The last gear of a servo and its output shaft carry 3.43 N·m at stall, plus 137 N from a 25 mm arm. Heights are from its lower face. A 10-tooth pinion, module 0.5, shift +0.45, 20° pressure angle, drives it at 3.4:1 from 11.0 mm away, with teeth from 1.55 to 6.15 mm. A 13 × 3.5 mm bearing sits inside it from 0, and one of 6 mm bore holds the shaft from 9.1 to 12.1 mm. The arm needs a 25-tooth spline, 5.9 mm across, from 13.8 to 17.8 mm, and an M3 screw. A 4.66 × 3.46 mm sensor coupler, 2.6 mm high, is pressed in from below at 3.8 mm. A 2 mm stop pin stands 6.2 mm off the axis, 2 mm above the teeth. The housing leaves 17.85 mm across the gear up to 6.2 mm; from there to 8.75 mm a 15.3 mm wheel turns on the pinion's axis. Build rate: 20,000 a year.

Spline and coupler pocket are slow to cut but easy to mould, so the blank is metal injection moulded in 420 stainless. The spline has 0.5° of draft for that. The blank is then turned, hobbed and hardened, and the bearing seats are ground.

The gear has 34 teeth, 17.55 mm over the tips, with a 4.15 mm face. The load is 3.43 / 0.0085 = 403 N, about 790 MPa at the roots with the thin rim round the bearing counted, which calls for hardened steel. At the spline's foot, 5.3 mm across with the M3 hole, torsion is 3,430 / 26 = 130 MPa.

The lower bearing's seat starts in a 15 mm hub below the teeth, with 1 mm of wall, and runs on inside the gear. A 0.3 mm relief above it frees the inner ring. The journal is 5.99 mm, a slip fit, so the cover comes off without forcing the balls.

The part in build123d (millimetres):

```python
"""Output gear."""

import math
from collections import namedtuple
from build123d import *

UP = (Align.CENTER, Align.CENTER, Align.MIN)
DOWN = (Align.CENTER, Align.CENTER, Align.MAX)
LID_H = 2.5
SLEEVE_H = 25
JOINT_Z = LID_H + SLEEVE_H
LEAD_IN, EDGE_BREAK = 0.3, 0.2
Gear = namedtuple("Gear", "module teeth shift backlash topped", defaults=(0, None))
PRESSURE_ANGLE = 20
SHIFT = 0.45
WHEEL_4 = Gear(0.5, 34, -SHIFT, 0.02)


def tip_d(gear):
    return gear.topped or gear.module * (gear.teeth + 2 + 2 * gear.shift)


def root_d(gear):
    return gear.module * (gear.teeth - 2.5 + 2 * gear.shift)


RINGS = [(17.8, 14.2), (15, 14.8), (9.3, 15.4)]  # diameter, height
CEILING = 10.7
STOP_R = 6.2
STOP_D = 2
STOP_SINK = 2
DECK_SINK = 2.8
Bearing = namedtuple("Bearing", "bore outside width ring")
UPPER_BEARING = Bearing(6, 12, 3, 0.8)
LOWER_BEARING = Bearing(6, 13, 3.5, 1)
RING_PRESS, SHAFT_FLOAT = 0.01, 0.1  # the outer rings are light press fits; the end float keeps the case screws from clamping the balls
JOURNAL_D = UPPER_BEARING.bore - 0.01
LOWER_SEAT = LOWER_BEARING.outside - RING_PRESS
DECK_Z = JOINT_Z - DECK_SINK
BOSS_SHOULDER_H = 4.3
WHEEL_4_T = 4.15
OUTPUT_Z = DECK_Z + BOSS_SHOULDER_H + SHAFT_FLOAT
SPLINE_TEETH, SPLINE_D, SPLINE_ROOT, SPLINE_L, SPLINE_CHAMFER = 25, 5.9, 5.3, 4, 0.4
SPLINE_CREST, SPLINE_DRAFT = 3, 0.5  # degrees
ARM_THREAD_H, ARM_DRILL_H, DRILL_POINT = 6.5, 8.2, 140
OUTPUT_L = JOINT_Z + RINGS[-1][1] + SPLINE_L - OUTPUT_Z
HUB_D, HUB_H, COLLAR_D = 15, 1.8, 6.4
COLLAR_H = JOINT_Z + CEILING - OUTPUT_Z
RELIEF_D, RELIEF_H = 9.5, 0.3  # over the lower bearing's inner ring, clear of the stop pin's hole
COUPLER_L = 4.6
COUPLER_W = 3.4
COUPLER_R = 1
COUPLER_H = 2.6
COUPLER_Z = LOWER_BEARING.width + RELIEF_H  # in the output gear


def toothed(gear, z=0.0, outside=None):
    """Involute teeth with one tooth on +x, topped at the diameter outside."""
    angle, pitch_r = math.radians(PRESSURE_ANGLE), gear.module * gear.teeth / 2
    base_r, root_r, tip_r = pitch_r * math.cos(angle), root_d(gear) / 2, (outside or tip_d(gear)) / 2
    thickness = gear.module * (math.pi / 2 + 2 * gear.shift * math.tan(angle)) - gear.backlash

    def flank(r, side):
        roll = math.acos(min(base_r / r, 1))
        half = thickness / 2 / pitch_r + math.tan(angle) - angle - math.tan(roll) + roll
        return (r * math.cos(half), side * r * math.sin(half))

    start = max(base_r, root_r)
    radii = [start + (tip_r - start) * f for f in (0, 0.15, 0.4, 0.7, 1)]
    with BuildSketch() as tooth:
        with BuildLine():
            for side in (1, -1):
                Spline([flank(r, side) for r in radii])
            ThreePointArc(flank(tip_r, 1), (tip_r, 0), flank(tip_r, -1))
            Polyline(flank(start, 1), flank(0.9 * root_r, 1), flank(0.9 * root_r, -1), flank(start, -1))
        make_face()
    with BuildSketch(Plane.XY.offset(z)) as teeth:
        Circle(root_r)
        with PolarLocations(0, gear.teeth):
            add(tooth.sketch)
    return teeth.sketch


def turned(points):
    """A half section of (radius, height) points, to be revolved about z."""
    with BuildSketch(Plane.XZ) as section:
        with BuildLine():
            Polyline(points, close=True)
        make_face()
    return section.sketch


def spline(length):
    """The V teeth of the spline, from its foot, with the draft that lets them leave their mould."""
    step = 360 / SPLINE_TEETH
    corners = [(SPLINE_ROOT / 2, -step / 2), (SPLINE_D / 2, -SPLINE_CREST / 2), (SPLINE_D / 2, SPLINE_CREST / 2)]
    with BuildPart() as teeth:
        for z in (0, length):
            less = z * math.tan(math.radians(SPLINE_DRAFT))
            with BuildSketch(Plane.XY.offset(OUTPUT_L - SPLINE_L + z)):
                Polygon(*[Vector(r - less, 0).rotate(Axis.Z, k * step + a) for k in range(SPLINE_TEETH) for r, a in corners], align=None)
        loft(ruled=True)
    return teeth.part


def coupler_pocket():
    """In the output gear, with its lead-in."""
    with BuildPart() as pocket:
        for z, wider in ((0, 2 * EDGE_BREAK), (EDGE_BREAK, 0), (COUPLER_H, 0)):
            with BuildSketch(Plane.XY.offset(COUPLER_Z + z)):
                RectangleRounded(COUPLER_L + wider, COUPLER_W + wider, COUPLER_R + wider / 2)
        loft(ruled=True)
    return pocket.part


journal_r, seat_r, spline_z = JOURNAL_D / 2, LOWER_SEAT / 2, OUTPUT_L - SPLINE_L
with BuildPart() as gear:
    # spline
    add(spline(SPLINE_L))
    revolve(turned([(SPLINE_D / 2 - SPLINE_CHAMFER, OUTPUT_L), (SPLINE_D / 2 + SPLINE_CHAMFER, OUTPUT_L), (SPLINE_D / 2 + SPLINE_CHAMFER, OUTPUT_L - 2 * SPLINE_CHAMFER)]), Axis.Z, mode=Mode.SUBTRACT)
    # hub, wheel, collar and journal
    Cylinder(HUB_D / 2, HUB_H, align=UP)
    extrude(toothed(WHEEL_4, HUB_H), WHEEL_4_T)
    Cylinder(COLLAR_D / 2, COLLAR_H, align=UP)
    revolve(turned([(0, COLLAR_H), (journal_r, COLLAR_H), (journal_r, spline_z - LEAD_IN), (SPLINE_D / 2 + 0.01, spline_z), (0, spline_z)]), Axis.Z)
    # seat of the lower bearing, pocket of the sensor coupler and the stop pin's hole
    Cylinder(seat_r, LOWER_BEARING.width, align=UP, mode=Mode.SUBTRACT)
    Cone(seat_r + LEAD_IN, seat_r, LEAD_IN, align=UP, mode=Mode.SUBTRACT)
    Cylinder(RELIEF_D / 2, COUPLER_Z, align=UP, mode=Mode.SUBTRACT)
    add(coupler_pocket(), mode=Mode.SUBTRACT)
    with Locations((STOP_R, 0, HUB_H + WHEEL_4_T)):
        Cylinder(STOP_D / 2, STOP_SINK, align=DOWN, mode=Mode.SUBTRACT)
    # M3 for the arm screw
    with Locations((0, 0, OUTPUT_L)):
        CounterSinkHole(1.5, 1.5 + EDGE_BREAK, ARM_THREAD_H, 90)
        Hole(1.25, ARM_DRILL_H)
    with Locations((0, 0, OUTPUT_L - ARM_DRILL_H)):
        Cone(0, 1.25, 1.25 / math.tan(math.radians(DRILL_POINT / 2)), align=DOWN, mode=Mode.SUBTRACT)

result = gear.part
```
